We need the soft end of an android's little finger, from middle joint to tip. Two go in each figure, 100 a year, and they wear, so a technician must be able to change one at a fair without glue.

Datum is the middle joint's axis. A rigid bone hangs from it. From 8 mm down it is round, 7 mm across at first; it tapers to a 5 mm waist, has a 5.8 mm knob, and ends at 21 mm. The skin of the finger's root ends at the joint in a ball of 7.6 mm radius, which is cut off at a slant: its edge lies 1.2 mm below the joint on the palm side and 6.1 mm below it at the back. On the palm side an open slot, 3.6 mm wide, runs from that edge to 1.2 mm above the joint; the bone's flat neck, 3 mm thick, swings into it as the finger curls. This part has to cover that ball's lower side and slide over it while the joint curls up to 70° toward the palm.

For the hand's proportions the fingertip should end 25 to 32 mm below the joint. It presses on objects with about 2 N and should feel like flesh.

Silicone gives the feel and stretches over the knob. The piece is pressed in a two-part mould round a core of the bone's shape.

The core's shank is 0.6 mm smaller in diameter than the bone. The skin is therefore stretched when fitted; it grips the shank and closes behind the knob, and needs no glue.

Outside, it tapers from 8.1 mm radius at the joint to a ball of 5.8 mm at the tip, 28 mm down. That leaves 7 mm of solid silicone beyond the bone's end, where the finger presses.

The top is a socket of 7.7 mm radius, 0.1 mm clear of the root's ball. Its lip is just over 0.4 mm thick at the back, so the edge hardly shows there and yields as it slides; on the palm side it is 1 mm, which shows more and yields less. The rim is cut at a slant. At the back it rises to 4 mm above the joint, as a thin wall that runs straight up, 0.1 mm clear of the root's skin. On the palm side it stays nearly 4 mm below the joint, so it digs less into the root when the finger curls.

If the rim ended almost 2 mm below the joint at the back, a finger curled to 70° would show a gap of 4 mm there. With the wall the two skins still lap by 1.8 mm, though its edge then stands 1.2 mm off the root's ball.

On the palm side a higher rim would dig in deeper, so there the root's skin has to reach down. It ends too soon: a straight finger shows a gap of 2.5 mm, and of almost 5 mm at the root's slot. The designer of the root's skin is asked to bring its edge down to a level 4.6 mm below the joint on that side, with the slant at the back left as it is, and to put a plain cut in place of the slot, which lies closed in a straight finger and which the bone's neck parts as it curls. This rim then laps it by almost 1 mm.

The part in FreeCAD (millimetres):

```python
"""Little finger skin."""

import math
import FreeCAD as App
import Part
from FreeCAD import Vector

Z = Vector(0, 0, 1)
SKIN_GRIP = 0.6
LINER_PLAY = 0.1
FINGER_BONE = (12, 36)
TIP_D = 7
TIP_ROOT = 8
FINGERTIP_R = 5.8
ROOT_SKINS, TIP_BONES = {"Finger root skin": (8.7, 7.6), "Thumb root skin": (9.2, 8)}, {"Long tip bone": 38, "Short tip bone": 21}
FINGER_SKINS = {"Long finger skin": (80, "Finger root skin", "Long tip bone"), "Middle finger skin": (86, "Finger root skin", "Long tip bone"),
                "Little finger skin": (64, "Finger root skin", "Short tip bone"), "Thumb skin": (62, "Thumb root skin", "Short tip bone")}


def capsule(top, bottom, length):
    """Two balls of these radii, at z = 0 and at -length, and the cone that touches both."""
    tilt = math.asin((top - bottom) / length)

    def on_ball(r, z, angle):
        return Vector(r * math.cos(angle), 0, z + r * math.sin(angle))

    a, b = on_ball(top, 0, -tilt), on_ball(bottom, -length, -tilt)
    poles = Vector(0, 0, top), Vector(0, 0, -length - bottom)
    edges = [
        Part.Arc(poles[0], on_ball(top, 0, (math.pi / 2 - tilt) / 2), a).toShape(),
        Part.LineSegment(a, b).toShape(),
        Part.Arc(b, on_ball(bottom, -length, (-math.pi / 2 - tilt) / 2), poles[1]).toShape(),
        Part.LineSegment(poles[1], poles[0]).toShape(),
    ]
    return Part.Face(Part.Wire(edges)).revolve(Vector(0, 0, 0), Z, 360)


def outline(points):
    """A face through corners (x, z)."""
    corners = [Vector(x, 0, z) for x, z in points]
    return Part.Face(Part.makePolygon(corners + corners[:1]))


def finger_skin_forms(name):
    """A fingertip hangs along -z from the middle joint."""
    whole, root, bone = FINGER_SKINS[name]
    length, joint = whole - FINGER_BONE[1], ROOT_SKINS[root][1] + LINER_PLAY
    # the outside runs on above the joint, where the rod keeps it to a thin wall; the slant leaves that wall at the back only
    tip = capsule(joint + 1, FINGERTIP_R, length - FINGERTIP_R + 6).translated(Z * 6)
    tip = tip.common(Part.makeCylinder((2 * joint + 1.1) / 2, 70, Vector(0, 0, -60)))
    slant = outline([(10, 5.1), (-10, -5.3), (-10, -60), (10, -60)])
    tip = tip.common(slant.translated(Vector(0, -20, 0)).extrude(Vector(0, 40, 0)))
    socket = capsule(ROOT_SKINS[root][0] + LINER_PLAY, joint, FINGER_BONE[1]).translated(Z * FINGER_BONE[1])  # the root's skin and its play
    return tip, socket.fuse(finger_shank(TIP_BONES[bone], -SKIN_GRIP))


def finger_shank(length, play=0):
    """It tapers to a knob, behind which the skin closes."""
    r = (TIP_D + play) / 2
    section = [(0, 0), (r, 0), (r, -TIP_ROOT), (r - 1, 2.5 - length), (r - 0.6, 2 - length), (r - 0.6, 1.2 - length), (r - 1.5, -length), (0, -length)]
    return outline(section).revolve(Vector(0, 0, 0), Z, 360)


outside, core = finger_skin_forms("Little finger skin")
result = outside.cut(core)
Part.show(result)
```
